Design the board that a skateboard rider of up to 100 kg stands on, pushes from and steers by leaning; 50,000 are needed a year, for dry streets, within 880 x 230 mm. Measured from its middle, two steering trucks bolt underneath at 207.75 mm to each side, each with a flat 82 x 57 mm plate and four M5 countersunk screws, 63.5 mm along by 41.3 mm across, whose 9.3 mm heads must lie flush with a 0.8 mm abrasive sheet on top. The axles are 430 mm apart, 53.5 mm below the underside, and 193 mm long with 52 mm wheels; stepping on the tail must lift the front wheels 200 mm, and the shop can bend wood in one direction only.

The board must be stiff over 430 mm, and high enough at the tail to tilt far before it strikes the road. I choose birch plywood, 10 mm thick and 790 x 205 mm, which covers the wheels.

Nose and tail are bent up 21 and 19 degrees on a 200 mm radius, from 248 mm out, about where the truck plates end. A flat tail would lift the front wheels only 178 mm; this one lifts them about 245 mm.

The rails rise 9 mm, which nearly doubles the stiffness of a flat board and gives the feet an edge. Since the shop bends wood one way only, this concave is routed from a thicker laminate, at the cost of cut plies. A 60 mm strip down the middle stays flat for the 57 mm plates, and the concave fades to 2.5 mm over the trucks.

With 1,000 N in the middle, the rails see about 41 MPa. Ordinary birch plywood, with every second ply crosswise, bears only about 40 to 45 MPa, which leaves nothing for a rider who steps on hard. I therefore have the blank laid up with five plies in seven lengthwise, as is usual in skateboards: these see about 41 / 0.71 = 58 MPa, roughly half of what clear birch bears along the grain. The plies are about 1.4 mm thick, and the second and sixth of every seven run crosswise, so that the 10 mm which the router leaves holds about the same share everywhere. Edges are rounded 3.5 mm. The countersinks are 8.7 mm wide, so that the heads finish level with the sheet.

CAD program (CadQuery, mm):

```python
"""Deck. Birch plies of 1.4 mm, the second and sixth of every seven crosswise. The shop presses wood one way only, so the concave is routed from a thicker blank"""

from math import asin, copysign, cos, radians, sin
import cadquery as cq

DECK_L, DECK_W, DECK_T, EDGE_R = 790, 205, 10, 3.5
END_L = 123  # the elliptical nose and tail
DECK_Z = 79.5  # underside above the floor
NOSE_ANGLE, TAIL_ANGLE, KICK_X, KICK_R = 21, 19, 248, 200
CONCAVE, END_CONCAVE, FADE_FROM, FADE_TO = 9, 2.5, 150, 260  # rise of the rails, which fades over the trucks
FLAT_W = 60  # flat strip that seats the trucks
TAPE_T = 0.8
WHEELBASE, HOLES_X, HOLES_Y, HOLE_D = 352, 63.5, 41.3, 5.2
SCREW_HEAD = 9.3
SCREW_RIM = 0.5
PLATE_X = (WHEELBASE + HOLES_X) / 2
COUNTERSINK = SCREW_HEAD - 2 * (TAPE_T - SCREW_RIM)  # the heads lie flush with the tape
HOLES = [(e * PLATE_X + i * HOLES_X / 2, j * HOLES_Y / 2) for e in (-1, 1) for i in (-1, 1) for j in (-1, 1)]


def deck_point(s, y, lift=0):
    """The point at s along the deck and y across it, lift above the underside."""
    u = min(max((abs(s) - FADE_FROM) / (FADE_TO - FADE_FROM), 0), 1)
    rise = CONCAVE + (END_CONCAVE - CONCAVE) * u * u * (3 - 2 * u)
    rail_r = ((DECK_W - FLAT_W) / 2) ** 2 / (2 * rise)
    roll = asin(max(abs(y) - FLAT_W / 2, 0) / rail_r)
    up = rail_r - (rail_r - lift) * cos(roll)
    past = max(abs(s) - KICK_X, 0)
    kick = min(past / KICK_R, radians(NOSE_ANGLE if s < 0 else TAIL_ANGLE))
    straight = past - kick * KICK_R
    x = min(abs(s), KICK_X) + (KICK_R - up) * sin(kick) + straight * cos(kick)
    return cq.Vector(
        copysign(x, s), y - lift * copysign(sin(roll), y), KICK_R - (KICK_R - up) * cos(kick) + straight * sin(kick)
    )


def pressing(low, high):
    """The layer from low to high above the deck's underside, before its outline is cut."""
    flat, edge = FLAT_W / 2, DECK_W / 2 + 8
    mid = (flat + edge) / 2
    sections = []
    for s in range(-420, 421, 12):

        def line(start, end):
            return cq.Edge.makeLine(deck_point(s, *start), deck_point(s, *end))

        def arc(lift, *ys):
            return cq.Edge.makeThreePointArc(*[deck_point(s, y, lift) for y in ys])

        sections.append(
            cq.Wire.assembleEdges(
                [
                    line((-flat, low), (flat, low)),
                    arc(low, flat, mid, edge),
                    line((edge, low), (edge, high)),
                    arc(high, edge, mid, flat),
                    line((flat, high), (-flat, high)),
                    arc(high, -flat, -mid, -edge),
                    line((-edge, high), (-edge, low)),
                    arc(low, -edge, -mid, -flat),
                ]
            )
        )
    return cq.Solid.makeLoft(sections)


end_x = DECK_L / 2 - END_L
deck = (
    cq.Workplane("XY", origin=(0, 0, -DECK_Z))
    .moveTo(-end_x, -DECK_W / 2)
    .lineTo(end_x, -DECK_W / 2)
    .ellipseArc(END_L, DECK_W / 2, 270, 360)
    .ellipseArc(END_L, DECK_W / 2, 0, 90)
    .lineTo(-end_x, DECK_W / 2)
    .ellipseArc(END_L, DECK_W / 2, 90, 270)
    .close()
    .extrude(2 * DECK_Z)
    .intersect(cq.Workplane(obj=pressing(0, DECK_T)))
)
deck = (
    deck.faces()
    .filter(lambda f: abs(f.normalAt().z) < 0.1)
    .edges()
    .filter(lambda e: abs(e.tangentAt().z) < 0.9)
    .fillet(EDGE_R)
)

# countersunk at 90 degrees, and open above the head
screw = (
    cq.Workplane("XZ")
    .polyline(
        [
            (0, -DECK_T),
            (HOLE_D / 2, -DECK_T),
            (HOLE_D / 2, DECK_T - (COUNTERSINK - HOLE_D) / 2),
            (COUNTERSINK / 2, DECK_T),
            (COUNTERSINK / 2, 2 * DECK_T),
            (0, 2 * DECK_T),
        ]
    )
    .close()
    .revolve(360, (0, 0, 0), (0, 1, 0))
    .val()
)
screws = cq.Workplane("XY").pushPoints(HOLES).eachpoint(lambda loc: screw.moved(loc))

result = deck.cut(screws)
```
